Please design the support under a gear rack on top of a welded steel beam.

The rack is 20 x 20 mm and 2,865 mm long. Its underside must lie 34.5 mm above the beam's top and run parallel to two guide rails. The rails' seats, on the same beam, are ground after welding. Directly behind the rack stands a steel rib, 12 mm thick and 50 mm high; the rack is screwed sideways to it with M6 screws, so your part needs no threads.

A pinion drives along the rack with up to 630 N. Its teeth have a 20 degree pressure angle, so they also press the rack down. The rack's height sets the tooth play along the whole travel. Sixty beams a year.

The downward force is 630 x tan 20° = 230 N, so what counts is a straight top at the right height. A bright flat bar of 35 x 10 mm, stood on edge, comes close to that from stock. It is sawn to 2,865 mm, so the rack is carried from end to end.

Welding a long bar to a beam bends both, so the height is made afterwards. The bar starts at 35 mm, and 0.5 mm is ground off together with the rail seats. One grinding job then makes rack and rails parallel, without shims. But the rib stands 15.5 mm above the ledge's top, and the wheel can't reach into the corner between them. On a square bar, a ridge up to 0.5 mm high would stay there and lift the rack's rear edge. So the bar gets a 3 x 3 mm chamfer along its top rear edge before it is welded on; after grinding, 2.5 mm of that is left to keep the wheel clear of the rib.

The bar stands against the rib, under the rear half of the rack's width; its flat top is 7.5 mm wide. The pinion's force falls at its front edge, and the M6 screws into the rib keep the rack from tipping. S235 welds well to the beam, and the rack takes the wear, not the ledge.

The part in CadQuery (millimetres):

```python
"""Rack ledge. The rack lies on it; its top is ground together with the rail seats."""

import math
import cadquery as cq

GRINDING_STOCK = 0.5  # it comes off the ledge and the rail seats after welding and straightening
MODULE = 2
RACK_TEETH = 456
LEDGE_BAR = (10, 35)
WHEEL_RELIEF = 3  # chamfer cut before welding; it keeps the grinding wheel clear of the rib
LEDGE_Z = LEDGE_BAR[1] - GRINDING_STOCK
RACK_L = RACK_TEETH * math.pi * MODULE

result = (
    cq.Workplane("XY")
    .box(round(RACK_L), LEDGE_BAR[0], LEDGE_Z, centered=(True, True, False))
    .faces(">Z")
    .edges(">Y")
    .chamfer(WHEEL_RELIEF - GRINDING_STOCK)  # the rear one, beside the rib
)
```
